Each small front wheel of a robotic mower turns on an axle held in a plastic fork. The fork's legs are 32 mm apart over their outer faces and have plain holes of 6.1 mm; the wheel between them has a bore of 6.24 mm and is 24.4 mm wide. Up to 60 N rests on one wheel. It works close to the ground in wet grass and sand, and the owner's dealer must be able to change the wheel with hand tools. At either end there is room for 5 mm beyond the fork. Two per mower, 40,000 a year.

A bolt and nut would do, but a nut can squeeze the legs onto the wheel. A plain pin with a head at one end and a clip at the other can't, and it comes apart with a screwdriver.

The pin is 5.96 mm across, so it slips through both holes. With 60 N in the middle of the legs' 28.6 mm span the bending is 430 N mm, or 21 MPa. Strength is no issue, and the thickness helps the plastic bore: 60 N over 6 x 24.4 mm is only 0.4 MPa.

The head is 10 mm across and 2 mm thick. The groove, 5 mm across, starts 32.3 mm from the head, just outside the second leg, and takes a standard clip. The tip goes on for 2.4 mm behind the groove, so the clip has a solid shoulder. Wire of stainless 304 is headed in one blow and the groove rolled, so no metal is cut away; tumbling takes off the burrs.

CAD program (FreeCAD, mm):

```python
"""Caster axle."""

import FreeCAD as App
import Part
from FreeCAD import Vector
import math

caster_axle_d = 6
fork_gap = 12.6
fork_wall = 3.4


def axle_sizes():
    """Under the head, the clip's groove and the tip."""
    return -fork_gap - fork_wall - 0.1, fork_gap + fork_wall + 0.2, fork_gap + fork_wall + 3.4


head, groove, tip = axle_sizes()
r = caster_axle_d / 2 - 0.02

corner = Part.Arc(
    Vector(5 - 0.5, 0, head - 2),
    Vector(5 - 0.5 + 0.5 * math.sin(math.pi / 4), 0, head - 2 + 0.5 - 0.5 * math.cos(math.pi / 4)),
    Vector(5, 0, head - 2 + 0.5),
).toShape()
profile = Part.makePolygon([
    Vector(5, 0, head - 2 + 0.5),
    Vector(5, 0, head),
    Vector(r, 0, head),
    Vector(r, 0, groove),
    Vector(2.5, 0, groove),
    Vector(2.5, 0, groove + 0.8),
    Vector(r, 0, groove + 0.8),
    Vector(r, 0, tip - 0.5),
    Vector(r - 0.5, 0, tip),
    Vector(0, 0, tip),
    Vector(0, 0, head - 2),
    Vector(5 - 0.5, 0, head - 2),
])
outline = Part.Wire(profile.Edges + [corner])

result = Part.Face(outline).revolve(Vector(0, 0, 0), Vector(0, 0, 1), 360)
Part.show(result)
```
